Design the moving part of a screw clamp for bare stranded copper up to 50 mm², about 9 mm across.

The cable lies behind a fixed copper tongue, 12 mm wide and 1.5 mm thick. An M6 x 1 screw in front bears on the tongue with its tip and does not advance; your part must ride on its thread and pull the cable forward against the tongue.

Datum: the tongue's cable side. The housing pocket runs from 12.9 mm behind it to 16.5 mm in front, and is 16.8 mm wide and 10.4 mm long in the cable's direction. The pocket may take the turning torque.

The screw is tightened to 2.5 N m, which gives 2,100 to 3,000 N. The cable may be pulled with 236 N. The clamp must close fully on thin wire. Dry indoor use, 200,000 a year.

The thread needs depth and the pocket is tight, so I fold a box from 2 mm steel and lap both end flaps. Together they give 4 mm, four turns of M6, where a single sheet would give two. The inner flap bears under the outer flap's bend.

DC01 folds easily when soft. It is case-hardened after tapping, as soft threads would yield, then zinc-plated.

The window is 12.4 mm wide to pass the 12 mm tongue. Fully back, 10.4 mm is left for the cable; fully forward, the floor's raised bar meets the tongue. The outside is 16.4 mm wide and 10 mm long, so the pocket stops it turning and takes cable pull at its end.

A bar 0.4 mm high and 5 mm long is embossed across the middle of the floor to bite into the strand. The two side walls carry 3,000 / 40 = 75 MPa in tension. The floor is worse off, in bending: with the load spread over its 12.4 mm span and its ends taken as free to turn, it sees 3,000 x 12.4 / 8 = 4,650 N mm, or 700 MPa in a section of 10 x 2 mm. A thin wire along the middle doubles this, to 3,000 x 12.4 / 4 = 9,300 N mm and 1,400 MPa. Soft DC01 yields below 300 MPa, so the floor relies on its hardened skin. The floor and the folded flaps should be tested at full torque, on thin wire as well as on 50 mm².

The model, in CadQuery:

```python
"""Cage. Folded box, case-hardened; the thread runs through both lapped flaps, and the inner one bears under the outer one's bend.

Origin: the middle of the floor's back; z runs forward to the screw, y along the cable. With the cage fully back, the tongue's cable side is at z = 12.8.
"""

import cadquery as cq

CAGE_T = 2
CAGE_R = 1
CAGE_W = 12.4
CAGE_H = 12.8
CAGE_L = 10
TOOTH_L, TOOTH_W, TOOTH_H, LAP_GAP = 5, 2.4, 0.4, 0.05
SCREW_D = 6
CAGE_SIDES = {-1: 0, 1: CAGE_T + LAP_GAP}
CAGE_TOP = CAGE_H + 3 * CAGE_T + LAP_GAP


def strip(way, lap):
    """The bent strip from the middle of its base toward one side."""
    inner, outer = CAGE_R, CAGE_R + CAGE_T
    bend = CAGE_W / 2 - CAGE_R
    top = CAGE_H + 2 * CAGE_T + lap
    end = -way * (CAGE_W / 2 - 0.8)
    return (
        cq.Workplane("XZ")
        .moveTo(0, 0)
        .lineTo(way * bend, 0)
        .tangentArcPoint((way * outer, outer))
        .lineTo(way * (bend + outer), top - outer)
        .tangentArcPoint((-way * outer, outer))
        .lineTo(end, top)
        .lineTo(end, top - CAGE_T)
        .lineTo(way * bend, top - CAGE_T)
        .tangentArcPoint((way * inner, -inner))
        .lineTo(way * (bend + inner), outer)
        .tangentArcPoint((-way * inner, -inner))
        .lineTo(0, CAGE_T)
        .close()
        .extrude(CAGE_L / 2, both=True)
    )


cage = strip(-1, CAGE_SIDES[-1]).union(strip(1, CAGE_SIDES[1]))

# the embossed tooth that grips the cable
tooth = (
    cq.Workplane("XY")
    .rect(TOOTH_L + 2 * TOOTH_H, TOOTH_W + 2 * TOOTH_H)
    .extrude(TOOTH_H, taper=45)
)
cage = cage.union(tooth.translate((0, 0, CAGE_T))).cut(tooth)

screw_hole = (
    cq.Workplane("XY", origin=(0, 0, CAGE_TOP))
    .circle(SCREW_D / 2)
    .extrude(-3 * CAGE_T)
)

result = cage.cut(screw_hole)
```
